Background: a worm gearbox swings the climbing flippers of a small robot. This part closes its open side and carries one of the two bearings of the output hub. Datum: hub axis, z = 0 at the gearbox's open face, z outward.

- Gearbox: bore 65 mm, face 79 mm across, M3 threads 7 mm deep at radius 36, at −10°, 73° and 190°.
- Bearing 25 × 37 × 7, lying from z = −5 to 2; it must not move outward.
- Clutch screws turn inside, up to z = −6.
- An encoder reader is bonded on at z = 4, from radius 15.5 to 20.5; its 30 mm ring turns beside it from z = 4.3.
- Two 10 mm rods pass at (−8, 40) and (34, 34).
- Load: the clutch slips at 85 N·m. The worm then puts up to 1.9 kN across this bearing and 0.7 kN along it.
- Grease inside, 40 a year.

The bearing seat must run true to the gearbox bore, so I turn both diameters in one setting, from 6061. The seat is 36.98 mm for a light press. A 64.95 mm spigot, 5 mm long, enters the 65 mm bore and carries the 1.9 kN, so the three M3 screws take only the 0.7 kN along the axis. They are unevenly spaced, so balance about the hub axis gives 0.28 kN at −10°, 0.11 kN at 73° and 0.31 kN at 190°. The seat pressure is 1,900 / (37 × 7) = 7.3 MPa.

A lip of 32 mm bore, 2 mm thick, stops the outer ring at z = 2. Its outer face forms a 44 mm boss at z = 4, which gives the encoder reader its height. The spigot ends at z = −5, 1 mm short of the clutch screws.

The flange is 79 mm across and 3 mm thick. The rod at (−8, 40) would cut into it, so a 13 mm notch clears it by 1.5 mm. The other rod passes outside the flange.

CAD program (build123d, mm):

```python
"""Gearbox cover, about the hub axis, z outward. The gearbox's open face, z = 0 in the brief, is at z = 16 here."""

import math
from build123d import *

ROD_D = 10
FRONT_RODS = [(-8, 40), (34, 34), (48, -6)]
GEARBOX_PCD = 72
CLEAR = {2: 2.4, 2.5: 2.9, 3: 3.4, 4: 4.5, 5: 5.5, 6: 6.6}
N7 = -0.02
X, Y, Z = Vector(1, 0, 0), Vector(0, 1, 0), Vector(0, 0, 1)
DOWN = (Align.CENTER, Align.CENTER, Align.MAX)
CUT = Mode.SUBTRACT


def polar(r, angle):
    return r * math.cos(math.radians(angle)), r * math.sin(math.radians(angle))


def level(spots, z):
    return [(p[0], p[1], z) for p in spots]


def facing(spot, way):
    """A place at spot whose z points along way."""
    way = Vector(way).normalized()
    return Plane(spot, x_dir=(X if abs(way.X) < 0.9 else Y).cross(way).cross(way) * -1, z_dir=way).location


def turned(*outline, mode=Mode.ADD):
    """Revolves an outline of (diameter, z) about z; a third number chamfers that corner."""
    spots, points = [Vector(c[0] / 2, c[1]) for c in outline], []
    for k, c in enumerate(outline):
        beside = (spots[k - 1], spots[(k + 1) % len(spots)])
        points += [spots[k] + (b - spots[k]).normalized() * c[2] for b in beside] if len(c) > 2 else [spots[k]]
    revolve(Face(Wire.make_polygon([(p.X, 0, p.Y) for p in points])), Axis.Z, mode=mode)


def drill(spots, way, d, depth, lead_in=0.0):
    """Holes in a face that looks along way."""
    with Locations(*(facing(p, way) for p in spots)):
        Cylinder(d / 2, depth, align=DOWN, mode=CUT)
        if lead_in:
            Cone(d / 2, d / 2 + lead_in, lead_in, align=DOWN, mode=CUT)


GEARBOX_SCREWS = [(*polar(GEARBOX_PCD / 2, angle), 16) for angle in (-10, 73, 190)]

with BuildPart() as cover:
    turned((37 + N7, 11, 0.5), (64.95, 11, 0.5), (64.95, 16), (79, 16), (79, 19, 0.5), (44, 19), (44, 20, 0.3), (32, 20), (32, 18), (37 + N7, 18))
    drill(level(GEARBOX_SCREWS, 19), Z, CLEAR[3], 3)
    drill(level(FRONT_RODS[:2], 20), Z, ROD_D + 3, 5)

result = cover.part
```
